- Takes torque from, or gives it to, a steel hexagon shaft in a pool cleaner. One design serves three places.
- Datum: the gear's toothed end face.
- Shaft: 6 mm across flats. In the two outer places it ends 2.7 mm inside the datum, under a 7 mm washer.
- Mating gear: 36 teeth, module 1, 20°, shift −0.3, 6 mm wide, at 30 mm centres.
- In the outer places a plastic bush supports it, from 6.3 to 15 mm behind the datum. The bush's bore is 11.5 mm, narrowing to 11.3 mm.
- The next part on the shaft starts 35 mm behind the datum.
- In the middle place a spacer tube, 10 mm outside and 7.6 mm inside, bears on the datum face.
- Torque: 0.20 N m stalled; 150 rpm in use.
- Flooded with sandy water, no grease.
- 300,000 a year.

At 30 mm centres with a 36-tooth mate, the gear has 24 teeth, with shift +0.3 to match. The stalled load is 0.20 / 0.012 = 17 N, light for 6 mm of acetal.

I extend its hub by 29 mm and let it do two jobs. It runs in the bush as the shaft's journal, and spaces the next part at 35 mm. Steel corners therefore never touch a bearing.

The hub tapers from 11.2 to 10.7 mm for draft and has about 0.3 mm of play in the bush. The hexagon hole is 6.1 mm across flats near the teeth and opens to 6.7 mm at the hub's end, where its core draws out. The tight end centres the gear near its load.

A recess 7.8 mm across and 3 mm deep takes the washer, and its floor catches it between the hexagon's corners. The hexagon's lead-in is therefore only 0.6 mm deep there, with a 6.4 mm mouth. At 1.4 mm deep it would be 7.02 mm wide, so the 7 mm washer would slip into the cone and the gear would gain end play. A ring-shaped groove in the toothed face keeps the rim about 2.2 mm thick, so the teeth shrink evenly.

The model, in CadQuery:

```python
"""Shaft gear. Its hub is the cross shaft's journal; the recess takes the end screw."""

import math
import cadquery as cq

MODULE, SHIFT, BACKLASH = 1, 0.3, 0.2
SHAFT_GEAR = 24
GEAR_W = 6
SHAFT_AF = 6
JOURNAL_D = 11
JOURNAL_L = 29
SHAFT_RECESS = 3


def peg(d, start, end, draft):
    """A round boss or hole: d across at start, and wider by its draft toward end."""
    start, end = cq.Vector(start), cq.Vector(end)
    length = (end - start).Length
    return cq.Workplane(obj=cq.Solid.makeCone(d / 2, d / 2 + length * math.tan(math.radians(draft)), length, start, end - start))


def turned(outline):
    """A body of revolution about z from points (radius, z)."""
    return cq.Workplane("XZ").polyline(outline).close().revolve(360, (0, 0, 0), (0, 1, 0))


def teeth(count, shift):
    """Outline of an involute gear with a tooth on +x."""
    pitch_r, pressure = MODULE * count / 2, math.radians(20)
    base = pitch_r * math.cos(pressure)
    root, tip = (pitch_r + MODULE * (shift + k) for k in (-1.25, 1))
    thick = MODULE * (math.pi / 2 + 2 * shift * math.tan(pressure)) - BACKLASH / 2

    def flank(r, k, side):
        roll = math.acos(min(base / r, 1))
        half = thick / (2 * pitch_r) + math.tan(pressure) - pressure - math.tan(roll) + roll
        angle = 2 * math.pi * k / count + side * half
        return r * math.cos(angle), r * math.sin(angle)

    foot = max(root, base)
    waist = (foot + tip) / 2
    outline = cq.Workplane("XY").moveTo(*flank(foot, 0, -1))
    for k in range(count):
        outline = (
            outline.threePointArc(flank(waist, k, -1), flank(tip, k, -1))
            .lineTo(*flank(tip, k, 1))
            .threePointArc(flank(waist, k, 1), flank(foot, k, 1))
        )
        if foot > root + 0.05:
            outline = outline.lineTo(*flank(root, k, 1)).lineTo(*flank(root, k + 1, -1))
        outline = outline.lineTo(*flank(foot, k + 1, -1))
    return outline.close()


end = GEAR_W + JOURNAL_L
socket = (
    cq.Workplane("XY", origin=(0, 0, SHAFT_RECESS))
    .polygon(6, SHAFT_AF + 0.1, circumscribed=True)
    .workplane(offset=end - SHAFT_RECESS)
    .polygon(6, SHAFT_AF + 0.7, circumscribed=True)
    .loft(ruled=True)
    .rotate((0, 0, 0), (0, 0, 1), 30)
)
gear = (
    teeth(SHAFT_GEAR, SHIFT)
    .extrude(GEAR_W)
    .union(turned([(0, GEAR_W), (JOURNAL_D / 2 + 0.1, GEAR_W), (JOURNAL_D / 2 - 0.16, end - 0.4), (JOURNAL_D / 2 - 0.5, end), (0, end)]))
    .cut(turned([(0, 0), (3.9, 0), (3.8, SHAFT_RECESS), (0, SHAFT_RECESS)]))
    .cut(turned([(6.2, 0), (8.8, 0), (8.6, GEAR_W - 2.2), (6.4, GEAR_W - 2.2)]))
    .cut(socket)
    # lead-ins; the first is shallow, to leave the washer a floor
    .cut(peg(SHAFT_AF, (0, 0, SHAFT_RECESS + 0.6), (0, 0, SHAFT_RECESS - 0.01), 20))
    .cut(peg(SHAFT_AF, (0, 0, end - 1.8), (0, 0, end), 30))
)

result = gear
```
